- Hangs under a gantry's tower and drags an oven's lid open by its pin; a raised tool slide must lift it out of the way.
- Datum: x from the left studs, y forward from the tower's wall, z from the tower's lower edge.
- Guides: shoulder studs, 4 mm thick and 2 long, with 7 mm heads, at (x, z) 0,20; 58.5,20; 0,205.
- Pin: top at z −2, anywhere from x 1 to 51, behind the pusher; it pulls forward with 15 N.
- Slide: its back runs at y 15. A 7 mm screw head on it, at x 0, y 11–15, tops out at z 229.5.
- Obstacles: a rail stop at x 28–52 from z 6 up; an M4 screw head at x 5, z 140.
- It falls back by its weight. Warm, dry air.
- Yearly need: 400.

A flat part with one tab suits laser-cut sheet: 304, 1.5 mm, with one bend and no coating to wear on the studs.

The bar hangs 5.5 mm below the tower and overlaps the pin by 3.5. The left leg runs up to a tab that reaches y 14, over the slide's screw head. Its underside rests at z 224, so the slide's last 5.5 mm lift the bar flush with the tower. The slots allow 6 mm. The bar is 5.5 deep and so stays under the rail's stop when raised; the short right leg passes beside that stop. The left leg is notched round the M4 head.

With the pin beside one leg, that leg takes all 15 N, 24 mm below its stud. Beside the slot 6.7 mm of width remain: 356 N mm / 2.5 mm3 = 142 MPa, below the yield point of 304.

The part in CadQuery (millimetres):

```python
"""Lid pusher. Hangs out under the tower, where its bar meets the pin of the oven's lid. Over the last 5.5 of Z the slide lifts it by its tab, so a raised head passes over pin and parked tools.
Drawn in the arm's coordinates: the brief's datum lies at x 18, y -10, z -10, and forward is -y."""

import cadquery as cq

CAP_HEAD = {2: 3.8, 2.5: 4.5, 3: 5.5, 4: 7, 5: 8.5}
Z_DOWN = 131
GUIDES = {7: (4.8, 8, 17, 22.5, 12, 8, 2, 2.3, 45, 2.5), 12: (8, 13, 27, 35, 20, 15, 3, 4.5, 100, 3.5), 15: (10, 16, 32, 42, 25, 20, 3, 4.5, 120, 4)}
BELT_MID = 24
NEEDLE = (44, -58)
ARM_Y = (-6, 389)
SADDLE_TOP = 106
Y_ANCHOR_SCREW = 23
TOWER_Z = (-10, 513)
WALL_Y = (-12, ARM_Y[0])
PUSHER_T, PUSHER_DROP, PUSHER_TRAVEL, PUSHER_LEG, PUSHER_SPAN = 1.5, 5.5, 6, 11, (12.5, 82)
PUSHER_STUD, PUSHER_STUDS, PUSHER_LIFTER = (4, 2), [(18, 10), (76.5, 10), (18, 195)], (-26, 16)  # the lifter is a screw's head on the slide's back
SLIDE_Z = 69
SLIDE_BACK = WALL_Y[0] - GUIDES[12][1] - NEEDLE[1]

Y_BELT_Z = SADDLE_TOP + BELT_MID

PUSHER_BACK = WALL_Y[0] + 2 - 0.25
PUSHER_Z = (TOWER_Z[0] - PUSHER_DROP, SLIDE_Z + Z_DOWN + PUSHER_LIFTER[1] + CAP_HEAD[4] / 2 - PUSHER_DROP + PUSHER_T)
PUSHER_FRONT = NEEDLE[1] + SLIDE_BACK + 1

(left, right), leg, bar, top, width = PUSHER_SPAN, PUSHER_LEG, TOWER_Z[0], PUSHER_Z[1] + 5, PUSHER_STUD[0] + 0.3

# the folded sheet, bent to an inner radius of its own thickness
sheet = (
    cq.Workplane("YZ", origin=(left, 0, 0))
    .moveTo(PUSHER_BACK, PUSHER_Z[0])
    .lineTo(PUSHER_BACK, PUSHER_Z[1] - 2 * PUSHER_T)
    .tangentArcPoint((-2 * PUSHER_T, 2 * PUSHER_T))
    .lineTo(PUSHER_FRONT, PUSHER_Z[1])
    .lineTo(PUSHER_FRONT, PUSHER_Z[1] - PUSHER_T)
    .lineTo(PUSHER_BACK - 2 * PUSHER_T, PUSHER_Z[1] - PUSHER_T)
    .tangentArcPoint((PUSHER_T, -PUSHER_T))
    .lineTo(PUSHER_BACK - PUSHER_T, PUSHER_Z[0])
    .close()
    .extrude(right - left)
)

# leaves the bar, a short right leg and a long left one
window = (
    cq.Workplane("XZ")
    .polyline([(left + leg, bar), (right - leg, bar), (right - leg, 20), (right + 5, 20), (right + 5, top), (left + leg, top)])
    .close()
    .extrude(30)
    .edges("|Y").edges("<Z").fillet(1)
    .edges("|Y").edges(cq.selectors.NearestToPointSelector((right - leg, -15, 20))).fillet(2)
)

# clears the arm anchor's screw
notch = (
    cq.Workplane("XZ")
    .center(Y_ANCHOR_SCREW, Y_BELT_Z - PUSHER_TRAVEL / 2)
    .rect(8, 12 + PUSHER_TRAVEL)
    .extrude(30)
    .edges("|Y").fillet(2)
)

slots = (
    cq.Workplane("XZ")
    .pushPoints([(x, z - PUSHER_TRAVEL / 2) for x, z in PUSHER_STUDS])
    .slot2D(PUSHER_TRAVEL - 0.3 + width, width, 90)
    .extrude(30)
)

result = sheet.cut(window).cut(notch).cut(slots)
```
